Please design the bearing on which an aluminium slider runs along an 8 mm stainless rod, 33 mm each way, in water and silt. It also keeps a rubber cushion on the slider and meets the end buffer when the cage opens.

Datum: the slider's lower end face, z up into it. Its bore is 11 mm up to z 17.4, then 12 mm up to z 19, where it opens into a wide well that must stay clear. The part goes in from below, before the rod.

The cushion surrounds the slider from z 0 to 10, with lobes out to 46 mm diameter. When squeezed it bulges downward with up to 300 N. The buffer below is 18 mm across and meets the part with 31 N at rest, more when the cage snaps open. Folding links pass about 18 mm from the axis.

Each probe has two, so 120 a year.

The rod isn't there when the bush goes in, and that can lock it without a fastener. I turn it from acetal, which runs wet on stainless, and slit its upper 13 mm crosswise into four fingers with a barb of 11.6 mm. They bend in 0.3 mm to pass the 11 mm bore, at about 3 × 0.3 × 1.3/12² = 0.8% strain, and spring out into the 12 mm recess. The tight seat holds them 0.03 mm in, and the rod then leaves them only 0.02 mm to move, so the barbs can't let go.

The bore is 8.1 mm and the bush 22.8 mm long, nearly three rod diameters, which limits tilting. The seat is 0.06 mm oversize and sits tight in the slider. That closes the bore there by about as much, to 8.04 mm, so the bush runs with 0.04 mm of play on the rod. Its top stays 0.2 mm below the well's floor.

The head is 28 mm across and 4 thick. It backs the cushion's inner part against the bulge, covers the whole buffer, and keeps 4 mm from the links.

The model, in build123d:

```python
"""Guide bush. Its fingers spring in to pass the slider's bore, and the rod then holds their barbs out."""

import math
from build123d import *

EDGE = 0.5  # chamfer of outer edges
LEAD_IN = 0.3  # chamfer of seats and pins
STAR_T = 10
WELL_DEPTH = 9
SHOULDER_L = 8
CUSHION_T = 10
GUIDE_D, GUIDE_BORE, GUIDE_HEAD_D, GUIDE_HEAD_L, GUIDE_PRESS = 11, 8.1, 28, 4, 0.06  # its head backs the cushion's lobes, which bulge against it with 300 N at most
BARB_D = 11.6
BARB_SEAT_DEPTH = 1.6
SLIT_W, SLIT_L = 1, 13  # two crossed slits part its barbed end into four fingers
BOSS_L = SHOULDER_L + CUSHION_T
WELL_Z = STAR_T - WELL_DEPTH


def broken(points):
    """A closed outline of (r, z) or (r, z, chamfer) corners, with the chamfers cut."""
    out = []
    for before, (r, z, *cut), after in zip(points[-1:] + points[:-1], points, points[1:] + points[:1]):
        for other in (before, after) if cut else ():
            share = cut[0] / math.dist((r, z), other[:2])
            out.append((r + (other[0] - r) * share, z + (other[1] - z) * share))
        out += [] if cut else [(r, z)]
    return out


def half_section(points):
    with BuildSketch(Plane.XZ) as section:
        Polygon(*broken(points), align=None)
    return section.sketch


GUIDE_SEAT_D, GUIDE_TOP, BARB_Z = GUIDE_D + GUIDE_PRESS, BOSS_L + WELL_Z - 0.2, BOSS_L + WELL_Z - BARB_SEAT_DEPTH + 0.1
GUIDE = [(GUIDE_BORE / 2, -GUIDE_HEAD_L, LEAD_IN), (GUIDE_HEAD_D / 2, -GUIDE_HEAD_L, EDGE), (GUIDE_HEAD_D / 2, 0), (GUIDE_SEAT_D / 2, 0), (GUIDE_SEAT_D / 2, BARB_Z),
         (BARB_D / 2, BARB_Z), (BARB_D / 2, BARB_Z + 0.3), (GUIDE_D / 2 - 0.1, GUIDE_TOP), (GUIDE_BORE / 2, GUIDE_TOP, LEAD_IN)]

with BuildPart() as bush:
    revolve(half_section(GUIDE), Axis.Z)
    with BuildSketch(Plane.XY.offset(GUIDE_TOP)):
        Rectangle(GUIDE_HEAD_D, SLIT_W)
        Rectangle(SLIT_W, GUIDE_HEAD_D)
    extrude(amount=-SLIT_L, mode=Mode.SUBTRACT)

result = bush.part
```
